- What it does: turns with a gear and swings a toy dinosaur's head from side to side.
- It sits on the gear's upper journal: 2.0 mm, with a flat 0.3 mm deep, standing 1.3 mm above the motor lid. The flat's shoulder is 0.1 mm above the lid.
- A forked acetal lever follows it, with a light silicone grease between them. The slot is 7.8 mm wide, the fork lies 0.2 to 1.2 mm above the lid, and its pivot is 12.06 mm from the journal.
- A fixed rib passes 1.7 mm above the lid.
- The snout is 30 mm from the pivot and must move at least 5 mm in all. Play in the pivot and slot can take up to 1.2 mm of that.
- Load: under 0.2 N mm at the head; more when a child holds it, until the fork gives.
- Its angle on the gear matters little, but it must not slip.
- 200,000 a year.

With play, the snout must be driven through 5 + 1.2 = 6.2 mm. The throw is then at least 3.1 × 12.06/30 = 1.25 mm. I take 1.3 mm, which swings the head 6.2° each way.

A plain eccentric disc does this. It fills the fork at every angle, so the head is driven both ways without a return spring. At 7.6 mm it has 0.2 mm play in the slot, and 1.7 mm of material remains beside the bore on the thin side.

The disc is 1.2 mm thick and sits on the flat's shoulder. It covers the full 1 mm of the fork and stays 0.4 mm below the rib, which keeps it from working off.

The bore is D-shaped and 0.06 mm tight, so the flat drives it and the press holds it. I mould it in acetal. On the acetal lever it would wear and squeak if dry, but with the grease and so small a load the pair will do. The gate lies in a pocket 0.4 mm deep in one face, so no vestige can rub on the rib.

The model, in CadQuery:

```python
"""Head cam. It turns about the z axis; z = 0 is its underside, 0.1 mm above the motor lid."""

import cadquery as cq

GRIP = 0.06  # on the diameter of a press fit
GATE_FLOOR_D = 1.2
GATE_DEPTH = 0.4
CROWN_JOURNAL_D = 2
FLAT = 0.3
WAG_THROW, CAM_D, CAM_T = (1.3, 2.1), 7.6, 1.2
CAM_GATE = 1  # beyond the cam's centre


def gate_pocket(at, top, d=GATE_FLOOR_D):
    return cq.Workplane(
        obj=cq.Solid.makeCone(
            d / 2, d / 2 + GATE_DEPTH / 4, GATE_DEPTH, cq.Vector(*at, top - GATE_DEPTH)
        )
    )


def d_flat(d, flat):
    return cq.Sketch().circle(d / 2).push([(flat - d, 0)]).rect(d, d, mode="s").reset()


throw = WAG_THROW[0]

bore = (
    cq.Workplane("XY")
    .placeSketch(d_flat(CROWN_JOURNAL_D - GRIP, FLAT - GRIP / 2))
    .extrude(CAM_T)
)

cam = (
    cq.Workplane("XY")
    .center(throw, 0)
    .circle(CAM_D / 2)
    .extrude(CAM_T)
    .cut(bore)
    .cut(gate_pocket((throw + CAM_GATE, 0), CAM_T))
)

result = cam
```
